One part has to serve at both ends of a tool's push rod, so we need 40,000 a year for 20,000 tools.

At the front it presses a worn brake pad, at least 40 mm high, with up to 1.7 kN. There it sits on an M6 stud between two nuts, each 10 mm across flats and 5.2 mm high. The stud reaches 7.8 mm ahead of the disc's rear face. Neither stud nor nut may touch the pad, and a 10 mm socket must reach the front nut.

At the rear it is the handle that fingers pull the rod back by. There it is riveted on a 6.1 mm spigot.

It works in brake dust, oil and salt water.

A flat washer would leave the nut and stud sticking into the pad, so the disc is dished. It is 8.5 mm deep overall with a 2 mm floor. With nuts of full height, the front nut ends 1.3 mm below the face and the stud 0.7 mm below it. But an M6 nut to ISO 4032 may be as low as 4.9 mm. A rear nut that low seats the disc 0.3 mm further back on the stud, which would then stand 0.1 mm proud of a disc 8 mm deep and touch the pad. The extra 0.5 mm of depth keeps the stud 0.4 mm below the face even with the lowest nut. The dish widens toward its mouth, which lets a socket in.

The outside is 35 mm, inside the 40 mm pad. The flat ring that presses runs from about 26 to 34.6 mm across, some 400 mm², so 1.7 kN puts only 4.3 MPa on the old lining. The same rim gives the fingers an edge to pull on at the rear. Trimming leaves its corners sharp, with a burr that can cut them, so both edges are rounded to at least 0.2 mm before painting. The 6.2 mm hole fits both the stud and the spigot.

S355 sheet, 2 mm thick, takes this shallow draw in one tool for both uses. The disc is blanked, dished, restruck for the lip's radius, trimmed and pierced, tumbled to round its edges, then painted black.

The part in CadQuery (millimetres):

```python
"""Disc. The dish's floor lies on z = 0."""

from math import atan2, tan
import cadquery as cq

DISC_D, DISC_T = 35, 2
DISC_EDGE_R = 0.2  # at least, by tumbling: fingers pull on the rim
DISC_HOLE = 6.2
DISH_H, DISH_FLOOR, DISH_MOUTH, DISH_R, DISH_LIP = 6.5, 8, 12, 5, 2  # nut and stud stay below the face, even with the lowest rear nut
DISH_INSET = DISC_T * tan(atan2(DISH_H, DISH_MOUTH - DISH_FLOOR) / 2)
DISH_OUTSIDE = [(0, 0, 0), (DISH_FLOOR, 0, DISH_R), (DISH_MOUTH, DISH_H, DISH_LIP)]
DISH_INSIDE = [(0, DISC_T, 0), (DISH_FLOOR - DISH_INSET, DISC_T, DISH_R - DISC_T), (DISH_MOUTH - DISH_INSET, DISH_H + DISC_T, DISH_LIP + DISC_T)]


def outline(corners):
    """A sketch through corners, each rounded by its own radius."""
    points = [corner[:2] for corner in corners]
    sketch = cq.Sketch().polygon(points + points[:1])
    for x, y, radius in corners:
        if radius:
            sketch.reset().vertices(cq.selectors.NearestToPointSelector((x, y, 0))).fillet(radius)
    return sketch.reset()


rim = [(DISC_D / 2, DISH_H, DISC_EDGE_R), (DISC_D / 2, DISH_H + DISC_T, DISC_EDGE_R)]
result = (
    cq.Workplane("XZ")
    .placeSketch(outline(DISH_OUTSIDE + rim + DISH_INSIDE[::-1]))
    .revolve(360, (0, 0, 0), (0, 1, 0))
    .cut(cq.Workplane("XY").circle(DISC_HOLE / 2).extrude(DISH_H))
)
```
